Design the upright support that holds one edge of the incubator's rear bulkhead to the side panel. Each cabinet has one at each side, so 3,000 a year; one design should serve both.

Measure from the cabinet's middle, its front face, and the chamber's mid-height.

- Side panel: inner face 368.5 mm out.
- Bulkhead: front face 575 mm back, edge 336 mm out. Its 4.2 mm tapping screws are 327 mm out, at heights -330, 0 and 330 mm, and are driven from behind through an opening that ends 338 mm out.
- The heating jacket passes through from behind and reaches 312 mm out. Side insulation reaches 362.5 mm out and ends 566 mm back.
- Deck and roof leave heights from -446 to 420 mm.

Four springs near the bulkhead's corners push it forward with 30 N each, so 60 N a side. Down, allow 140 N a side: a quarter of 37 kg for the loaded chamber, and half of 9 kg for the bulkhead. The bay stays cool.

The screws must be reachable through the rear opening, yet the support may not block the jacket. That leaves a narrow band for its inner edge. I use an angle of 1.5 mm galvanised sheet, folded, welded to the side panel and powder-coated with the housing.

The wide leg reaches 51 mm in from the panel. It backs the screws with 9.5 mm of metal beyond their centres, and clears the jacket by 5.5 mm. It stands in front of the bulkhead, so the springs press the bulkhead onto it. The 24 mm leg lies against the side panel for welding, outside the insulation.

Near an end screw, 30 N at the wide leg's inner edge bends it over 50 mm. If about 80 mm of its length shares this, the stress is 1,500 N·mm / (80 × 1.5² / 6 mm³) = 50 MPa, which is low for steel sheet.

The rail is 800 mm long, with 3.2 mm holes placed evenly about its middle, so the same piece fits left and right.

CAD program (build123d, mm):

```python
"""Rail, drawn lying down. The origin is at the chamber's mid-height, where the side panel's inner face meets the plane of the bulkhead's front face.
x runs along the cabinet's height, y from the side panel toward the cabinet's middle, z toward the cabinet's front."""

from itertools import pairwise
from build123d import *

W = 740
T = 1.5
RIM = 24
PILOT = 3.2
RAIL_L = 800
RAIL_W = 51
BULK_SCREWS = [(x, v) for x in (-327, 327) for v in (-330, 0, 330)]
CUT = Mode.SUBTRACT


def holes(places, d, depth=200):
    with Locations(*places):
        Cylinder(d / 2, 2 * depth, mode=CUT)


def outline(points):
    """A polygon; a third number rounds that corner."""
    with BuildSketch() as sketch:
        with BuildLine():
            Polyline(*[p[:2] for p in points], close=True)
        make_face()
        for x, y, r in (p for p in points if len(p) == 3):
            fillet(sketch.vertices().sort_by_distance((x, y, 0))[0], r)
    return sketch.sketch


def strip(points, t, r=None):
    """Section of bent sheet: the metal lies left of the line through the points; r is the inside radius."""
    r, line = r or t, [Vector(p) for p in points]
    left = [(b - a).normalized().rotate(Axis.Z, 90) for a, b in pairwise(line)]
    near, far = [], []
    for p, a, b in zip(line, left[:1] + left, left + left[-1:]):
        q, turn = p + (a + b) * (t / (1 + a.dot(b))), round(a.cross(b).Z, 6)
        near.append((p.X, p.Y, r + t * (turn > 0))[:3 if turn else 2])
        far.append((q.X, q.Y, r + t * (turn < 0))[:3 if turn else 2])
    return outline(near + far[::-1])


def folded(points, t, width, r=None):
    """A bracket: its section lies in y and z, its width along x."""
    with BuildPart() as part:
        with BuildSketch(Plane.YZ):
            add(strip(points, t, r))
        extrude(amount=width / 2, both=True)
    return part.part


with BuildPart() as part:
    add(folded([(0, RIM), (0, 0), (RAIL_W, 0)], T, RAIL_L))
    holes([(v, W / 2 - T - x) for x, v in BULK_SCREWS if x > 0], PILOT)

result = part.part
```
